- Foot of a robot arm's pedestal, on a concrete floor indoors.
- Datum: the column's axis. The column is a square steel tube, 150 mm across with a 5 mm wall, centred on the plate's top.
- Four steel gussets, 8 mm thick, stand on the plate at the middle of the column's sides, from 75 to 165 mm off the axis.
- Held by four M16 floor anchors, whose places are free.
- The floor is uneven: the pedestal is levelled first, then grouted underneath.
- Load: 75 kg of machine, and a tipping moment of 900 N·m in any direction. It arises when the shoulder, 1065 mm above the floor, stops the upright arm with 459 N·m and a sideways push of about 400 N.
- Floor space: 400 × 400 mm.
- 1,000 a year.

The plate has to join a steel column and spread 900 N·m to four anchors, so it is S235, which welds to the column without special care. It is cut by laser, holes included.

It is 360 mm square, which leaves 15 mm beyond the gussets for their end welds. The anchor holes are 18 mm, on a 300 mm square. Tipping along a diagonal is the worst case and pulls one anchor with 900 / 0.424 = 2120 N. The free corner bends about the line between two gusset tips, 95 mm from the anchor: 201,000 N·mm on a section 233 × 12 mm, or 36 MPa.

The 12 mm thickness also gives 1.5 diameters of thread to four M8 levelling screws on a 340 mm circle. They stand on the diagonals, inside the anchors. The corners have a 20 mm radius and the upper edge a 1 mm chamfer. There is a 40 mm hole in the middle.

CAD program (build123d, mm):

```python
"""Foot plate."""

import math
from functools import cache
from build123d import *

PLATE_T = 12
FOOT_W = 360
FOOT_CHAMFER = 1
ANCHOR_STEP = 300
JACK_CIRCLE = 340
DOWN = (Align.CENTER, Align.CENTER, Align.MAX)


def polar(r, angle):
    return r * math.cos(math.radians(angle)), r * math.sin(math.radians(angle))


def circle_of(d, count, start=0):
    return [polar(d / 2, start + k * 360 / count) for k in range(count)]


def holes(places, d, depth):
    """Holes that go in at places which look out of the metal."""
    with Locations(*places):
        Cylinder(d / 2, depth, align=DOWN, mode=Mode.SUBTRACT)


def on_top(points, z):
    return [Pos(x, y, z) for x, y in points]


@cache
def make_foot_plate():
    with BuildPart() as plate:
        with BuildSketch():
            RectangleRounded(FOOT_W, FOOT_W, 20)
            Circle(20, mode=Mode.SUBTRACT)
            with GridLocations(ANCHOR_STEP, ANCHOR_STEP, 2, 2):
                Circle(9, mode=Mode.SUBTRACT)  # M16 floor anchors
        extrude(amount=PLATE_T)
        chamfer(plate.faces().sort_by(Axis.Z)[-1].outer_wire().edges(), FOOT_CHAMFER)
        holes(on_top(circle_of(JACK_CIRCLE, 4, 45), PLATE_T), 8, PLATE_T)  # M8, to level it by before it is grouted
    return plate.part


result = make_foot_plate()
```
